When a robot's upper arm swings too far forward, a web between its cheeks runs into two urethane buffers. This piece holds them on the turret.

Take the middle of its seat as datum, x along the shoulder axis and z away from the turret. The seat is a flat pocket, 92.2 x 22.2 mm with 5.6 mm corners, 3 mm deep at its middle and 2 at its ends. It has M8 threads at x = ±13. The buffers are 20 mm across and 32 long, on M6 studs 8 mm long. They must sit at x = ±30 and z = 16, pointing along y, square to the seat's long side. The arm's cheeks pass 72 mm to each side.

A full-speed hit brings 7 kN along y, shared by both buffers. It happens rarely, indoors. We need 200 a year.

The hit tries to push the bar off its seat and to tip it. The pocket's long wall takes the push. Tipping is 7 kN × 16 mm = 112 N m. About the bar's edge, 11 mm from the screws, that is 5.1 kN on each M8, about a quarter of what a class 8.8 screw bears.

A sawn length of S235 bar, milled to 92 x 22 x 27 mm, does this without any welding. It fills the pocket with 0.1 mm of play each side. At 27 mm high it backs the whole face of each buffer, whose top edge lies at z = 26.

The screw heads sink 12 mm, leaving 15 mm of steel under them. The M6 threads are 9 mm deep, so the studs never bottom, and about 7 mm of steel stays between them and the counterbores. Tumbling breaks the edges, and blackening is enough indoors.

The model, in build123d:

```python
"""Buffer bar."""

import math
from typing import NamedTuple
from build123d import *

SHOULDER_X, SHOULDER_Z = 130, 285  # J2 from the J1 axis and from the foot
BASE_H, J1_GAP = 126, 1
LEAD = 0.5  # lead-in chamfer
PITCH = {3: 0.5, 4: 0.7, 5: 0.8, 6: 1, 8: 1.25, 9: 0.75, 10: 1.5, 16: 2}
CLEAR = {3: 3.4, 4: 4.5, 5: 5.5, 6: 6.6, 8: 9, 10: 11}


def at_y(y, x=0, z=0):
    """A side view at y. It faces the near side."""
    return Plane((x, y, z), x_dir=(1, 0, 0), z_dir=(0, -1, 0))


def at_z(z):
    return Plane.XY.offset(z)


def polar(r, angle):
    return r * math.cos(math.radians(angle)), r * math.sin(math.radians(angle))


def ring(count, pcd, first=None):
    return [polar(pcd / 2, (180 / count if first is None else first) + 360 * k / count) for k in range(count)]


def oblong(u0, u1, v0, v1, r):
    return [(u1 - r, v0 + r, r), (u1 - r, v1 - r, r), (u0 + r, v1 - r, r), (u0 + r, v0 + r, r)]


def normal(a, b):
    """Angle of the outward normal on the tangent from circle a to circle b."""
    return math.degrees(math.atan2(b[1] - a[1], b[0] - a[0]) - math.acos(max(-1, min(1, round((a[2] - b[2]) / math.dist(a[:2], b[:2]), 12)))))


def rim(circle, angle, inset=0):
    du, dv = polar(circle[2] - inset, angle)
    return circle[0] + du, circle[1] + dv


def corners(points):
    """Circles for an anticlockwise polygon whose corners are (u, v) or (u, v, radius)."""
    circles = []
    for before, (u, v, *r), after in zip(points[-1:] + points[:-1], points, points[1:] + points[:1]):
        a, b = normal((*before[:2], 0), (u, v, 0)), normal((u, v, 0), (*after[:2], 0))
        turn = (b - a + 180) % 360 - 180
        radius = math.copysign(r[0], turn) if r else 0
        circles.append((*rim((u, v, -radius / math.cos(math.radians(turn / 2))), a + turn / 2), radius))
    return circles


def wrap(circles, inset=0):
    """For each circle of an outline: where the outline meets it, the middle of its arc, and where it leaves."""
    spans = []
    for before, circle, after in zip(circles[-1:] + circles[:-1], circles, circles[1:] + circles[:1]):
        a, b = normal(before, circle), normal(circle, after)
        turn = (b - a) % 360 if circle[2] >= 0 else -((a - b) % 360)
        spans.append([rim(circle, a + turn * t, inset) for t in (0, 0.5, 1)])
    return spans


def outline(circles, plane=Plane.XY, inset=0):
    """The sketch inside a band laid anticlockwise round circles (u, v, r); a negative r is a hollow."""
    spans, edges = wrap(circles, inset), []
    for (start, middle, end), after in zip(spans, spans[1:] + spans[:1]):
        if math.dist(start, middle) > 1e-4:
            edges.append(Edge.make_three_point_arc(start, middle, end))
        if math.dist(end, after[0]) > 1e-3:
            edges.append(Edge.make_line(end, after[0]))
    return plane * Face(Wire(edges))


def ahead(angle, r, offset, centre=(0, 0)):
    """The point at r on a ray from the centre, shifted clockwise, square to the ray."""
    return rim((*rim((*centre, r), angle), offset), angle - 90)


def crosswise(point, angle, y=0):
    """The plane across the arm through a point of the side view; its normal points to that angle."""
    nx, nz = polar(1, angle)
    return Plane((point[0], y, point[1]), x_dir=(0, 1, 0), z_dir=(nx, 0, nz))


class Holes(NamedTuple):
    """Like holes in a face. kind: drill, flat (bottom), ream, bore (a seat with lead-in), tap (blind) or tap through. way -1 enters from behind the plane."""
    plane: Plane
    points: list
    kind: str
    d: float
    depth: float
    way: int = 1
    lead: float = LEAD

    def mouths(self, lift=0):
        return [Plane(self.plane.from_local_coords((u, v, self.way * lift)), self.plane.x_dir, self.plane.z_dir * self.way) for u, v in self.points]

    def seats(self, frame=Pos(), lift=0):
        return [frame * mouth.location for mouth in self.mouths(lift)]

    def threads(self):
        return [{"male": False, "d": self.d, "pitch": PITCH[self.d], "from": list(a.origin), "to": list(b.origin)} for a, b in zip(self.mouths(), self.mouths(-self.depth))]

    @property
    def drilled(self):
        return self.depth + 3 * PITCH[self.d] if self.kind == "tap" else self.depth


def sink(*patterns):
    """Cuts patterns of holes into the part that is being built."""
    for holes in patterns:
        r, floor = holes.d / 2, [(0, -holes.depth)]
        if holes.kind == "tap":
            core = r - PITCH[holes.d] / 2
            floor = [(0, -holes.drilled), (core, -holes.drilled), (core, -holes.depth)]
        mouth = [(r, -holes.lead), (r + holes.lead, 0)] if holes.kind == "bore" else [(r, 0)]
        cutter = Solid.revolve(outline(corners([*floor, (r, -holes.depth), *mouth, (0, 0)]), Plane.XZ), 360, Axis.Z)
        add([cutter.moved(seat) for seat in holes.seats()], mode=Mode.SUBTRACT)


J2_BUFFER = (20, 32, 6, 8)


def make_flat(circles, thickness, *patterns):
    """A block of even thickness, with its holes."""
    with BuildPart() as part:
        extrude(outline(circles), thickness, dir=(0, 0, 1))
        sink(*patterns)
    return part.part


def pierced(thickness, points, d, kind="drill"):
    return Holes(at_z(thickness), points, kind, d, thickness)


BARREL_R = 78
J2_Z = SHOULDER_Z - BASE_H - J1_GAP
WEDGE = [(49, 33, 20), (SHOULDER_X, J2_Z, BARREL_R), (-73, 237, -120), (-89, 84, 15), (-89, 72, 15), (-56, 42, 15)]
J2_CENTRE = (SHOULDER_X, J2_Z)
BAR_L = 92
BAR_W = 22
BAR_H = 27
BAR_SUNK = 3
BAR_PAD = 15
BAR_ANGLE, BAR_OFFSET, BAR_BUFFER_H, BAR_BUFFER_Y, BAR_SCREWS = normal(*WEDGE[:2]), 48, 16, 30, 26
BAR = crosswise(ahead(BAR_ANGLE, BARREL_R - BAR_SUNK, BAR_OFFSET, J2_CENTRE), BAR_ANGLE)
BAR_EDGE = oblong(-BAR_L / 2, BAR_L / 2, -BAR_W / 2, BAR_W / 2, 5.5)
BAR_TAPS = Holes(BAR, ring(2, BAR_SCREWS, 0), "tap", 8, BAR_PAD + 1)
BAR_HOLES = [Holes(at_z(BAR_H), BAR_TAPS.points, "flat", 14, 12), pierced(BAR_H, BAR_TAPS.points, CLEAR[8])]
BAR_BUFFER_TAPS = Holes(at_y(BAR_W / 2, z=BAR_BUFFER_H), ring(2, 2 * BAR_BUFFER_Y, 0), "tap", J2_BUFFER[2], J2_BUFFER[3] + 1, -1)

result = make_flat(BAR_EDGE, BAR_H, *BAR_HOLES, BAR_BUFFER_TAPS)
```
